- Two M2.5 x 12 screws hold the loaded end of a finger anchor on a printed nylon socket. This part receives them inside the nylon.
- The screws are parallel, 10.2 mm apart, and reach 4.5 mm past the nylon face that the part bears on. Their holes in the nylon are 2.9 mm.
- Together they pull up to 3170 N, once. Keep the mean pressure on the nylon under 35 MPa.
- It is put in from the limb's side and potted in epoxy, and can't be reached afterwards. The limb lies below, so nothing should stand deeper than it must.
- Quantity: 600 a year.

Pressure on the nylon sets the size. A plate of 15 x 8 mm, less its rounded corners and the two screw holes, bears on about 105 mm²: 3170 / 105 = 30 MPa.

One plate for both screws also stops either thread from turning, which two loose nuts in epoxy wouldn't do as surely.

It is 4 mm thick, so the screws use its full depth and stand out by only 0.5 mm. Each M2.5 thread carries about 1.6 kN over that depth, which 7075-T6 bears at a third of steel's weight. Corners of 1.5 mm radius ease it into its pocket.

The blank is laser-cut from 4 mm plate, then drilled and tapped in a jig, which keeps the two threads at the screws' pitch.

The part in OpenSCAD (millimetres):

```openscad
// Nut plate.

$fn = 96;

SOCKET_SCREW_D = 2.5;
HOOK_SCREWS = [33.5, 5.1];
NUT_L = 15;
NUT_W = 8;
NUT_T = 4;
NUT_R = 1.5;

eps = 0.01;

module plate() {
    difference() {
        translate([0, 0, -NUT_T])
            linear_extrude(NUT_T)
                offset(r = NUT_R)
                    square([NUT_W - 2 * NUT_R, NUT_L - 2 * NUT_R], center = true);
        for (side = [-1, 1])
            translate([0, side * HOOK_SCREWS[1], -NUT_T - eps])
                cylinder(d = SOCKET_SCREW_D, h = NUT_T + 2 * eps);
    }
}

plate();
```
